We need the lowest part of a small quadcopter's body, 200 a year. Four arms, each 10 mm wide and about 13 mm at the root, lie on its top face at 30 degrees to the cross axis.

Datum: body centre, y toward the tail.
- Arm screws, M3, come up from below at (±22.4, ±31.5) and (±8.6, ±23.5).
- The camera housing's chin is held by an M3 screw at (0, -61) and wraps the plate's tip there.
- Four M3 screws with their heads down hang above the plate at (±15.25, ±15.25). They need a 2 mm hex key from below.

The landing feet stand 6 mm below the plate's top face, and screw heads and a 2.4 mm nut must fit in that height too. A 150 N push on a foot, 91 mm outboard of an outer screw, presses the arm's root down with about 850 N. It meets gravel and wet grass. Cooling air should reach the boards above. Keep it light.

The plate works as the lower half of a clamp, so it has to be flat, strong and thin. I choose 2 mm 7075-T6, laser-cut and anodised. With a 2.4 mm nut below it, that uses 4.4 of the 6 mm above the ground.

The root's 850 N lands beside the inner screws, 16 mm from the outer ones, so the metal stays whole round each pair. At the corners the outline runs out under the arms, 10 to 12 mm past the outer screws, and supports them when they are pressed down. A narrow tongue reaches forward to the chin screw.

Two openings, 30 x 22 and 20 x 16 mm with 4 mm corners, let air through and save about 5 g. Arm and chin holes are 3.2 mm. Four more of the same size lie under the hanging screw heads and pass the hex key, so those screws can be held without taking the plate off.

The model, in build123d:

```python
"""Bottom plate."""

import math
from build123d import *

MOTOR_X, MOTOR_Y, ARM_ANGLE = 86.5, 68.5, 30
CORNERS = {"front left": (-1, -1), "front right": (1, -1), "rear right": (1, 1), "rear left": (-1, 1)}
PLATE_T = 2
M3_CLEAR = 3.2
ARM_BOLTS = (74, 90)  # from the motor


def on_arm(back):
    """(x, y) of a point on the rear right arm's centre line, so far from its motor."""
    return MOTOR_X - back * math.cos(math.radians(ARM_ANGLE)), MOTOR_Y - back * math.sin(math.radians(ARM_ANGLE))


def four(x, y):
    return [(sx * x, sy * y) for sx, sy in CORNERS.values()]


POST_X, POST_Y = on_arm(ARM_BOLTS[0])
ARM_POSTS = four(POST_X, POST_Y)
ROOT_BOLTS = four(*on_arm(ARM_BOLTS[1]))
STACK_PITCH = 30.5  # standard flight stack
STACK_BOLTS = four(STACK_PITCH / 2, STACK_PITCH / 2)
NOSE_BOLT = (0, -61)
BOTTOM_SIDE = [(3.6, -64.8, 3), (4.8, -58, 6), (15.5, -47.5, 10), (33, -45, 1.5), (33, -37, 3), (23, -21, 10), (23, 15, 10), (32, 35, 3), (28, 41, 3),
               (10, 31, 6)]
BOTTOM_VENTS = [(0, 0, 30, 22), (0, -38.5, 20, 16)]  # x, y, width, length
VENT_CORNER = 4


def rounded(corners):
    """A polygon through (x, y, radius) corners."""
    area = sum(a[0] * b[1] - a[1] * b[0] for a, b in zip(corners, corners[1:] + corners[:1]))
    with BuildSketch() as sketch:
        Polygon(*[c[:2] for c in (corners if area > 0 else corners[::-1])], align=None)
        for x, y, radius in corners:
            if radius:
                fillet(sketch.vertices().sort_by_distance((x, y, 0))[0], radius)
    return sketch.sketch


def about_y(side):
    """An outline from its right half."""
    return rounded(side + [(-x, y, r) for x, y, r in side[::-1] if x])


with BuildPart() as plate:
    extrude(about_y(BOTTOM_SIDE), PLATE_T)
    with BuildSketch():
        for x, y, width, length in BOTTOM_VENTS:
            with Locations((x, y)):
                RectangleRounded(width, length, VENT_CORNER)
    extrude(amount=PLATE_T, mode=Mode.SUBTRACT)
    with Locations(*ARM_POSTS, *ROOT_BOLTS, NOSE_BOLT):
        Hole(M3_CLEAR / 2)
    with Locations(*STACK_BOLTS):  # for the key that holds the stack screws
        Hole(M3_CLEAR / 2)

result = plate.part
```
